- Takes an air motor's torque to the rocking dog of an impact clutch.
- Datum: the tool's axis; z = 0 at the anvil's rear shoulder, positive to the rear.
- Anvil's tail: 7.95 mm, z = 0 to 5.8, turns in the cam.
- Rotor: external spline, module 0.5, 18 teeth, 20 degrees, tip 9.85 mm, z = 7 to 12, entering from behind. A bearing starts at z = 17.7.
- Hammer cage: its 15.0 mm bore, z = 6.5 to 14, runs on the cam.
- Dog: pivots 14 mm off the axis on a 5.95 mm pin that runs on past the cam. Round the pin is a 5 mm radius hub with a 5.6 mm wide tooth, centred 8 mm off the axis and cut flat 6.2 mm off it; both end at z = 4.6, with a 0.5 mm chamfer round the end.
- The cam pushes the tooth either way, leads the cage by at least 5.5 degrees, then stops on the hub.
- Room: 19 mm radius.
- 0.9 Nm steady, plus the rotor's shock at each blow; roughly 5 kN radially from the cage and 6 kN from the tail.
- In oil. 8,000 a year.

One piece has to locate three others and push a fourth, so its bearing surfaces share one axis: an 8.0 mm bore for the anvil's tail and a 14.94 mm hub for the cage.

The fork is a pocket 4.4 mm deep in a 6 mm plate. Its 5.8 mm slot gives the tooth 0.1 mm a side. The wider room above lets the cam lead by 7.4 degrees before its horns meet the dog's hub. The 1.6 mm back wall ties the two sides together against the rotor's shock. A notch 10.8 mm wide through that wall lets the pin swing.

The spline is blind, since the anvil's plain bore lies ahead of it. A chip room, 10.4 mm across and 1.5 mm wide, lets the broach run out.

42CrMo4 at 52 HRC stands the rubbing and knocks. The fork is investment cast, with 0.6 mm radii on the pocket's floor; the hub and the plain bore are ground after hardening.

The part in CadQuery (millimetres):

```python
"""Drive cam. Z runs to the rear from the cam's front face, 0.3 mm behind the anvil's shoulder, the brief's datum."""

from math import acos, cos, degrees, radians, sin, tan
import cadquery as cq

CAGE_REAR_BORE = 15
PIN_Y = 14
DOG_HUB_R = 5
TOOTH_D = 5.6
TOOTH_FOOT_R = 0.6
FORK_SLOT, FORK_SLOT_Y, FORK_SLOT_R, FORK_DEPTH, HORN_PLAY, HORN, HORN_R = TOOTH_D + 0.2, 5.7, 1.8, 4.4, 7.4, (8, 14), 2.5
CAM_R = 9.5
FORK_T = 6
CAM_L = 17.3
PIN_ROOM = (10.8, 10.7, 3.6)
CAM_HUB = [(CAGE_REAR_BORE / 2 - 0.03, FORK_T), (CAGE_REAR_BORE / 2 - 0.03, 13.7), (6.5, 14.7), (6.5, CAM_L)]
MODULE = 0.5
TEETH = 18
ADDENDUM = 0.85
SPLINE_PLAY = 0.05
PILOT_D, PILOT_L, PILOT_MOUTH, CHIP_ROOM_W, SPLINE_MOUTH = 8, 5.6, 9, 1.5, 10.4  # the anvil's tail runs in a plain bore ahead of the spline


def polar(r, angle):
    return r * cos(radians(angle)), r * sin(radians(angle))


def turned(profile):
    """A profile that is revolved about Z."""
    return cq.Workplane("XZ").polyline(profile).close().revolve(360, (0, 0, 0), (0, 1, 0))


def rounded_block(width, y, radius, height):
    """A block with round corners that runs from y outward."""
    return (
        cq.Workplane("XY")
        .center(0, y + PIN_Y / 2)
        .rect(width, PIN_Y)
        .extrude(height)
        .edges("|Z")
        .fillet(radius)
    )


def spline(play=0):
    """Involute teeth of 20 degrees: three points on each flank."""
    base, flank = MODULE * TEETH / 2 * cos(radians(20)), []
    for r in (MODULE * (TEETH / 2 + k) for k in (-1.25, 0, ADDENDUM)):
        angle = acos(min(base / r, 1))
        flank.append((r + play, 90 / TEETH + degrees(tan(radians(20)) - radians(20) - tan(angle) + angle + (play - 0.01) / r)))
    return [polar(r, 360 * k / TEETH + way * half) for k in range(TEETH) for way in (-1, 1) for r, half in flank[::-way]]


def cam_body():
    """The fork pushes the dog's tooth; its horns meet the dog's hub when the cam leads the cage by HORN_PLAY degrees. A back wall ties its two sides together."""
    (hub_x, hub_y), corner = polar(PIN_Y, 90 - HORN_PLAY), DOG_HUB_R + 0.25
    pocket = (
        rounded_block(2 * (hub_x + DOG_HUB_R), hub_y - corner, corner, FORK_DEPTH)
        .union(rounded_block(FORK_SLOT, FORK_SLOT_Y, FORK_SLOT_R, FORK_DEPTH))
        # the two edges where the slot meets the room for the hub
        .edges("|Z")
        .edges(cq.selectors.BoxSelector((-FORK_SLOT, hub_y - corner, 0), (FORK_SLOT, hub_y, FORK_DEPTH)))
        .fillet(0.5)
        .faces(">Z")
        .edges()
        .fillet(TOOTH_FOOT_R)
    )
    foot, tip = (CAM_R - 0.5, 0), (HORN[0] + HORN_R, HORN[1] + HORN_R)
    horns = (
        cq.Workplane("XY")
        .polyline([foot, tip, (-tip[0], tip[1]), (-foot[0], foot[1])])
        .close()
        .extrude(FORK_T)
        .edges("|Z")
        .fillet(HORN_R)
    )
    return (
        cq.Workplane("XY")
        .circle(CAM_R)
        .extrude(FORK_T)
        .union(horns)
        .cut(rounded_block(*PIN_ROOM, FORK_T))
        .cut(pocket)
        .union(turned([(0, FORK_T), *CAM_HUB, (0, CAM_L)]))
    )


CAM_BORE = [(PILOT_MOUTH / 2, 0), (PILOT_D / 2, (PILOT_MOUTH - PILOT_D) / 2), (PILOT_D / 2, CAM_L - (SPLINE_MOUTH - PILOT_D) / 2), (SPLINE_MOUTH / 2, CAM_L)]

chip_room = cq.Workplane("XY", origin=(0, 0, PILOT_L)).circle(SPLINE_MOUTH / 2).extrude(CHIP_ROOM_W)  # lets the broach run out
splines = cq.Workplane("XY", origin=(0, 0, PILOT_L)).polyline(spline(SPLINE_PLAY)).close().extrude(CAM_L - PILOT_L)

result = (
    cam_body()
    .cut(turned([(0, 0), *CAM_BORE, (0, CAM_L)]))
    .cut(chip_room)
    .cut(splines)
)
```
